- One pole of a delivery robot's charging port. A dock's sprung contact presses on it and passes 4 A at 48 V.
- Datum: rear face of the plastic block that it is screwed to.
- Two M4 screws, 44 mm apart on a level line, come through the block and stand 8 mm out of that face. The lead's ring terminal sits under the head of one of them, which carries the current.
- The rear cover's outer face is 9 to 10 mm from the datum, and the lower skirt, which takes bumps, reaches 13.6 mm.
- The other pole is centred 24 mm above or below. Midway between the two, a steel M4 screw holds the rear cover; its head is 9 mm wide.
- The dock's contact lands up to 25 mm to either side of centre.
- Wiped with a wet cloth, and docked several times a day for years.
- 3,000 a year, two in each robot.

A plain bar does this job: brass C360, 70 x 12 x 8 mm, sawn to length, then drilled and tapped in a jig. The length gives 35 mm to either side of centre for the 25 mm parking error. The 8 mm height leaves 16 mm between the poles. The head of the cover's screw stands in that gap, 3.5 mm from each pole, which is enough at 48 V.

The depth follows from the neighbours. At 12 mm the bar stands about 2.5 mm proud of the cover, where the dock reaches it, and 1.6 mm behind the skirt's edge, which takes a bump first.

Both M4 holes are blind and enter from the back. They are threaded 9.1 mm deep for the screws' 8 mm, and the drill's tip stops about 0.8 mm short of the front. The contact face therefore has no screw head or hole to catch the dock or hold dirt. Tumbling rounds the edges, and 8 µm of nickel keeps the brass from tarnishing.

The model, in FreeCAD:

```python
"""Charge contact."""

import FreeCAD as App
import Part
from FreeCAD import Vector
from math import radians, tan

AHEAD = Vector(0, -1, 0)
CONTACT_L = 70
CONTACT_H = 8
CONTACT_D = 12


def slope(angle):
    return tan(radians(angle))


def toward(point, way):
    """A place whose z axis points that way."""
    return App.Placement(point, App.Rotation(Vector(0, 0, 1), way))


CONTACT_HOLES = (-22, 22)


def tapped_hole(d, pitch, thread, drilled):
    """A blind thread with the drill's end under it, from z = 0 down."""
    r = (d - pitch) / 2
    tip = r / slope(59)
    threaded = Part.makeCylinder(d / 2, thread, Vector(0, 0, -thread))
    drill = Part.makeCylinder(r, drilled - thread, Vector(0, 0, -drilled))
    drill_end = Part.makeCone(0, r, tip, Vector(0, 0, -drilled - tip))
    return threaded.multiFuse([drill, drill_end])


CONTACT_THREAD = (4, 0.7, 9.1, 10.2)

contact = Part.makeBox(CONTACT_L, CONTACT_D, CONTACT_H, Vector(-CONTACT_L / 2, 0, -CONTACT_H / 2))
for x in CONTACT_HOLES:
    hole = tapped_hole(*CONTACT_THREAD)
    hole.Placement = toward(Vector(x, 0, 0), AHEAD)
    contact = contact.cut(hole)

result = contact.removeSplitter()
Part.show(result)
```
